- Eight of these hold a delivery robot's sheet-metal deck above its base plate: 24,000 a year.
- Distance from the plate's top to the deck's underside: 106 mm, equal for all eight so that the deck lies flat.
- Below: 8 mm steel plate with a 5.5 mm hole on the axis, and an M5 × 16 screw from underneath.
- Above: 3 mm aluminium deck with a 5.5 mm hole, and an M5 × 12 screw from above.
- Load: about 270 N of upper body and cargo over all eight, and a hand's push of 50 N at the robot's top, 880 mm above the plate. Four pillars stand to each side of the robot's middle, at 108, 108, 137 and 140 mm.
- The nearest opening in the plate, with a moving arm in it, starts 14 mm from a pillar's axis. Cables are tied to some of the pillars.
- Dry, indoors.

Each pillar carries some 34 N of weight. A sideways push at the top tips the deck with 44 N m, which adds up to 50 N on one side and takes as much off on the other, where the screws hold the deck down. Even 84 N, together with the bending from the push, makes only about 5 MPa in the bar, so strength decides nothing here. What counts is the length, two square faces and a thread in each end.

That makes it a turned piece: 12 mm bright aluminium bar, cut, faced to 106 mm and tapped M5 at both ends. The bar's own surface stays as it is. Facing gives the equal length on which the deck's flatness depends.

With 12 mm of diameter, 3.5 mm of wall remains round the thread. The end face, inside its 0.5 mm chamfer, bears on about 71 mm², so the deck's weight presses with 0.5 MPa. The pillar stays 8 mm clear of the opening with the moving arm. A round bar also has no edge to cut a tied cable.

The threads are 12 mm deep in 16 mm holes. The screws reach in 8 mm from below and 9 mm from above, so neither touches bottom before it clamps.

The model, in CadQuery:

```python
"""Deck pillar."""

import cadquery as cq

PITCH = {3: 0.5, 4: 0.7, 5: 0.8, 6: 1, 8: 1.25}
PILLAR_D, PILLAR_L = 12, 106
END_THREAD, END_DRILL = 12, 16  # depths of the thread and of its drilled hole
CHAMFER = 0.5


def tapped(m, thread=END_THREAD, drill=END_DRILL):
    """The room of a blind tapped hole that runs down from z = 0."""
    core = (m - PITCH[m]) / 2
    return (
        cq.Workplane("XZ")
        .polyline([(0, 0), (0, -drill - 0.6 * core), (core, -drill), (core, -thread), (m / 2, -thread), (m / 2, 0)])
        .close()
        .revolve(360, (0, 0, 0), (0, 1, 0))
    )


d = PILLAR_D
length = PILLAR_L
m = 5

result = (
    cq.Workplane("XY")
    .circle(d / 2)
    .extrude(length)
    .edges("%CIRCLE")
    .chamfer(CHAMFER)
    .cut(tapped(m).translate((0, 0, length)))
    .cut(tapped(m).rotate((0, 0, 0), (1, 0, 0), 180))
)
```
